A robot's wrist drive needs a body that aligns its motor with a strain wave gear. Distances run back from the gear's clamping face. Angles run anticlockwise as seen from the gear, whose first screw is at 30 degrees.

- Gear: 64 mm across, six M3 screws on a 58 mm circle, which pass on into the arm's link.
- Link: a 64 mm bore to a seat at 3.5 mm, then a 52 mm bore.
- Front bearing carrier: 46.5 mm across, from 0 to 6 mm.
- Stator: 45 mm across, from 10.5 to 20.5 mm, bonded; its windings, 41 mm across, stand out 3.5 mm at both ends.
- Rear bearing: 26 mm across, from 25 to 30 mm, with a 1 mm wave spring behind.
- Brake: bears at 32 mm, three M3 screws on a 38 mm circle, at 60, 180 and 300 degrees. Three M3 spacers share that circle, at 40, 140 and 240 degrees. Motor leads need a 4 mm passage on it, at 10 degrees.
- Torque: 0.28 N m from the motor, 0.5 N m from the brake. The 60 W motor must shed heat.
- 450 a year.

Gear, stator and bearings must share one axis, so their seats should be cut in as few settings as possible. That calls for a turned part. I choose 6061-T6, which is light and leads the stator's heat to the link.

A 3.5 mm flange, 63.97 mm across, centres in the link and is clamped under the gear by the same six screws. The body behind is 50 mm across, with 1 mm of room a side in the link. This leaves about 2.5 mm of wall round the stator.

The bore steps down from the front: 46.5 mm for the carrier, 45.04 mm for the stator with its bond line, then a shoulder that sets the stator's depth. The 7 mm floor holds the 26.02 mm bearing seat, with a 1 mm lip behind the spring. It also gives six M3 threads their full length, and has the 4 mm lead hole.

CAD program (CadQuery, mm):

```python
"""Motor case 14. The gear's clamping face lies at z = -29, and the case runs down from it to the brake's face at z = -61."""

import math
import cadquery as cq

LEAD = 0.5
FLANGE_T = 7
FIT = 0.03  # play of a pilot
CASE_FLANGE = 3.5
PLATE_T, CASE_BACK, END_TURN = 6, 7, 3.5
BEARING_OD = 26
BEARING_W = 5
BEARING_LIP = 23.5
SPACER_PCD = 38
SPACER_ANGLES = (40, 140, 240)
LEAD_ANGLE = 10
LEAD_D = 4
CLEAR = {3: 3.4, 4: 4.5, 5: 5.5, 6: 6.6}

gear, gear_len, gear_screws = 64, 22, 6
stator, stack = 45, 10

brim = -FLANGE_T - gear_len
seat = brim - CASE_FLANGE
core_top = brim - PLATE_T - 1 - END_TURN
floor = core_top - stack - END_TURN - 1
back = floor - CASE_BACK


def polar(r, angle):
    return r * math.cos(math.radians(angle)), r * math.sin(math.radians(angle))


def circle_of(pcd, count, start=0):
    return [polar(pcd / 2, start + 360 * k / count) for k in range(count)]


def chamfered(points):
    """A corner with a third number is broken by that much."""
    out = []
    for k, p in enumerate(points):
        if len(p) == 2:
            out.append(p)
            continue
        here = cq.Vector(p[0], p[1])
        for n in (-1, 1):
            q = points[(k + n) % len(points)]
            corner = here + (cq.Vector(q[0], q[1]) - here).normalized() * p[2]
            out.append((corner.x, corner.y))
    return out


gear_holes = circle_of(gear - 6, gear_screws, 180 / gear_screws)
SPACER_HOLES = [polar(SPACER_PCD / 2, angle) for angle in SPACER_ANGLES]
BRAKE_HOLES = circle_of(SPACER_PCD, 3, 60)
LEAD_HOLE = [polar(SPACER_PCD / 2, LEAD_ANGLE)]

plate_r, stator_r = stator / 2 + 0.75, stator / 2 + 0.02
rim, skin = (gear - FIT) / 2, stator / 2 + 2.5
step, spring = core_top - stack, floor - BEARING_W - 1

motor_case_section = [
    (plate_r, brim, 0.3),
    (rim, brim, 0.3),
    (rim, seat, 0.7),
    (skin, seat),
    (skin, back, LEAD),
    (BEARING_LIP / 2, back),
    (BEARING_LIP / 2, spring),
    (BEARING_OD / 2 + 0.01, spring),
    (BEARING_OD / 2 + 0.01, floor, 0.3),
    (stator_r - 1.5, floor),
    (stator_r - 1.5, step),
    (stator_r, step),
    (stator_r, brim - PLATE_T, 0.3),
    (plate_r, brim - PLATE_T),
]

motor_case = (
    cq.Workplane("XZ")
    .polyline(chamfered(motor_case_section))
    .close()
    .revolve(360, (0, 0), (0, 1))
    .copyWorkplane(cq.Workplane("XY", origin=(0, 0, brim)))
    .pushPoints(gear_holes)
    .hole(CLEAR[3], CASE_FLANGE)
    .copyWorkplane(cq.Workplane("XY", origin=(0, 0, floor)))
    .pushPoints(SPACER_HOLES + BRAKE_HOLES)
    .hole(3, CASE_BACK)
    .copyWorkplane(cq.Workplane("XY", origin=(0, 0, floor)))
    .pushPoints(LEAD_HOLE)
    .hole(LEAD_D, CASE_BACK)
)

result = motor_case
```
